Six equal spacers stand between the end plate and the magnet of a small electromagnetic brake. They set its air gap, and a steel armature slides along them. Heights run from the end plate.

- The magnet's pole face must lie at 8.22 mm. The air gap that results may vary only from 0.10 to 0.15 mm.
- Each spacer stands in a seat in the magnet, 5.0 mm across and 3 mm deep, and must stay there while the brake is put together.
- An M3 screw passes through each and clamps the stack.
- The armature has 5.0 mm holes. It moves 0.12 mm and leans on the spacers with up to 81 N in all.
- The spacers must not lead the magnet's field into the armature from the side.
- 30,000 a year.

Steel would carry the field past the air gap and drag the armature sideways, so the spacer is non-magnetic. Brass C360 also slides well on steel and turns fast, which counts at 30,000 a year. Each piece is turned from bar, parted off and faced to length.

That length is 8.22 + 3 = 11.22 mm. It stands on the floor of its seat, so facing it sets the air gap directly, and spacers can be chosen to suit disc and armature.

The outside has two diameters. The guide is 4.88 mm, for 0.12 mm of play in the armature. The foot is 5.02 mm, a light press in the 5.0 mm seat, so the spacer stays put before its screw is in. The bore is 3.2 mm, close round the M3, which leaves a wall of 0.84 mm at the guide. Both outer ends have 0.25 mm chamfers to enter their holes.

CAD program (FreeCAD, mm):

```python
"""Brake spacer. Its length sets the air gap.."""

import FreeCAD as App
import Part
from FreeCAD import Vector

FRONT_L, REAR_L = 13, 19
STACK_L = 64.5
STACK_END = FRONT_L + STACK_L
MOTOR_L = STACK_END + REAR_L
ADAPTER_T = 6
PLATE_T = 2.8
DISC_T = 4.3
ARMATURE_T = 3.8
BRAKE_GAP = 0.12
PLATE_Z = MOTOR_L + ADAPTER_T
DISC_Z = PLATE_Z + PLATE_T
ARMATURE_Z = DISC_Z + DISC_T
BRAKE_BODY_Z = ARMATURE_Z + ARMATURE_T + BRAKE_GAP
PILLAR_D, PILLAR_BORE, PILLAR_SEAT, PILLAR_GRIP, PILLAR_PLAY = 5, 3.2, 3, 0.02, 0.12  # one spacer round each of the six screws, pressed into the body
PILLAR_L = BRAKE_BODY_Z + PILLAR_SEAT - DISC_Z


def half_section(points):
    """A section (radius, z) to be revolved about z."""
    corners = [Vector(radius, 0, z) for radius, z in points]
    return Part.Face(Part.makePolygon(corners + corners[:1]))


def spacer_profile():
    """The spacer's outline (radius, z), from the end plate to the floor of its seat."""
    guide, foot, step, edge = (PILLAR_D - PILLAR_PLAY) / 2, (PILLAR_D + PILLAR_GRIP) / 2, PILLAR_L - PILLAR_SEAT, 0.25
    return [(guide - edge, 0), (guide, edge), (guide, step), (foot, step + edge), (foot, PILLAR_L - edge), (foot - edge, PILLAR_L)]


section = half_section([(PILLAR_BORE / 2, 0), *spacer_profile(), (PILLAR_BORE / 2, PILLAR_L)])
spacer = section.revolve(Vector(0, 0, 0), Vector(0, 0, 1), 360)

result = spacer
Part.show(result)
```
